- The magnet body of a spring-applied holding brake: it houses coil and springs and pulls back a steel armature, 32.3 mm across, over a 0.15 mm gap.
- Datum: the floor of its cup, on the shaft axis. Cup bore 33.1 mm, 18.5 mm deep.
- Shaft through the middle: 7 mm.
- A 15 mm bearing below must be free to rise 1 mm above the floor.
- Floor threads: three M2 at 30°, 150° and 270° on a 28.6 mm circle.
- Armature posts: three M2 screws at 90°, 210° and 330° on the same circle.
- Coil: 19.2 x 24.8 x 10.2 mm. Its leads leave through a 3.8 mm hole in the cup's side at 180°, 6.5 mm up, and are threaded before the body goes in. A silicone sleeve, 4 mm across and 7.5 mm long, is later pushed over them from outside, through the cup's side and the body's, as far as the coil.
- Four springs, 4 mm across, each 45 N at 11.15 mm.
- 2,500 a year.

The body must carry flux cheaply, so it is mild steel turned from bar, then milled and drilled. The pole face is ground and the part zinc plated.

It is 33 mm across and 15 mm long, with a 7.6 mm bore. The coil's groove runs from 19 to 25 mm across and is 10.5 mm deep. Four spring pockets, 4.2 mm wide and 11 mm deep, sit inside it on a 13 mm circle.

A relief at the back, 16 mm across and 1.5 mm deep, frees the bearing. The iron between relief and groove root is the tight spot: about 184 mm², matching the inner pole's 183 mm² after the pockets. A deeper groove would choke the flux there.

Three 2.2 mm holes take the mounting screws, and three M2 threads the posts. A side groove, 4 x 2.5 mm along the full length, holds the threaded leads while the body slides into its close cup.

CAD program (CadQuery, mm):

```python
"""Brake body."""

import math
import cadquery as cq


def lean(height, angle):
    return height * math.tan(math.radians(angle))


def polar(radius, angle):
    return radius * math.cos(math.radians(angle)), radius * math.sin(math.radians(angle))


def circle_of(diameter, count, start=0):
    return [polar(diameter / 2, start + 360 * k / count) for k in range(count)]


PITCH = {2: 0.4, 2.5: 0.45, 3: 0.5, 12: 1}
CLEAR = {2: 2.2, 2.5: 2.7, 3: 3.4}
LEAD_IN = 0.3
FRONT_L, FRAME_L, BRAKE_HOUSING_L = 17.5, 44, 17
REAR_L = 26
FLANGE_Z = 152
FRAME_Z = FLANGE_Z - FRONT_L - FRAME_L
BRAKE_HOUSING_Z = FRAME_Z - BRAKE_HOUSING_L
MOTOR_Z = BRAKE_HOUSING_Z - REAR_L
BRAKE_D = 33
BRAKE_L = 15
BRAKE_BORE = 7.6
COIL_GROOVE_D, COIL_GROOVE_W, COIL_GROOVE_DEPTH = 22, 3, 10.5  # the iron between its root and the bearing's relief carries all the flux
LEAD_GROOVE_W, LEAD_GROOVE_DEPTH = 4, 2.5  # along the whole body: the coil's leads lie in it while the body slides into its cup
BACK_RELIEF_D, BACK_RELIEF_DEPTH = 16, 1.5  # the bearing below stands 0.3 above the cup's floor, so it has 1.2 to float in
BRAKE_PCD, SPRING_PCD, SPRING_POCKET, SPRING_DEPTH = 28.6, 13, 4.2, 11
BRAKE_M, BRAKE_THREAD, BRAKE_MOUNT_ANGLE, BRAKE_POST_ANGLE = 2, 5.5, 30, 90
BRAKE_MOUNTS, BRAKE_POSTS = circle_of(BRAKE_PCD, 3, BRAKE_MOUNT_ANGLE), circle_of(BRAKE_PCD, 3, BRAKE_POST_ANGLE)
SPRINGS = circle_of(SPRING_PCD, 4, 45)
BRAKE_EXIT_Z = 63.5
BRAKE_EXIT_D = 3.8
RECESS_DEPTH = 3.5
WEB_T = 6
WEB_Z = MOTOR_Z + RECESS_DEPTH
BRAKE_Z = WEB_Z + WEB_T


def half_section(points):
    """Closed profile of (diameter, z) points, to be revolved about z."""
    return cq.Workplane("XZ").polyline([(d / 2, z) for d, z in points]).close()


def tapped_hole(thread, depth):
    """A blind tapped hole that goes down from z = 0; the drill runs on for three pitches."""
    core, drilled = thread - PITCH[thread], depth + 3 * PITCH[thread]
    return half_section(
        [(0, 0), (thread, 0), (thread, -depth), (core, -depth), (core, -drilled), (0, -drilled - lean(core / 2, 20))]
    ).revolve(360, (0, 0, 0), (0, 1, 0))


def lead_exit(z, inner=0.0):
    """The plane from which a hole runs out through the side at 180 degrees; it lies at the distance inner from the axis."""
    return cq.Plane(origin=(-inner, 0, z), xDir=(0, 1, 0), normal=(-1, 0, 0))


body = (
    cq.Workplane("XY")
    .circle(BRAKE_D / 2)
    .extrude(BRAKE_L)
    .edges("%CIRCLE")
    .chamfer(LEAD_IN)
    .faces(">Z")
    .workplane(origin=(0, 0, BRAKE_L))
    .hole(BRAKE_BORE)
)
body = body.cut(cq.Workplane("XY").circle(BACK_RELIEF_D / 2).extrude(BACK_RELIEF_DEPTH))
body = body.cut(
    cq.Workplane("XY", origin=(0, 0, BRAKE_L))
    .circle((COIL_GROOVE_D + COIL_GROOVE_W) / 2)
    .circle((COIL_GROOVE_D - COIL_GROOVE_W) / 2)
    .extrude(-COIL_GROOVE_DEPTH)
)
body = (
    body.copyWorkplane(cq.Workplane("XY", origin=(0, 0, BRAKE_L)))
    .pushPoints(SPRINGS)
    .hole(SPRING_POCKET, SPRING_DEPTH)
    .pushPoints(BRAKE_MOUNTS)
    .hole(CLEAR[BRAKE_M])
)
for x, y in BRAKE_POSTS:
    body = body.cut(tapped_hole(BRAKE_M, BRAKE_THREAD).translate((x, y, BRAKE_L)))
body = body.cut(
    cq.Workplane(lead_exit(BRAKE_EXIT_Z - BRAKE_Z, COIL_GROOVE_D / 2)).circle(BRAKE_EXIT_D / 2).extrude(BRAKE_D)
)
body = body.cut(
    cq.Workplane("XY")
    .center(-BRAKE_D / 2, 0)
    .rect(2 * LEAD_GROOVE_DEPTH, LEAD_GROOVE_W)
    .extrude(BRAKE_L)
)

result = body
```
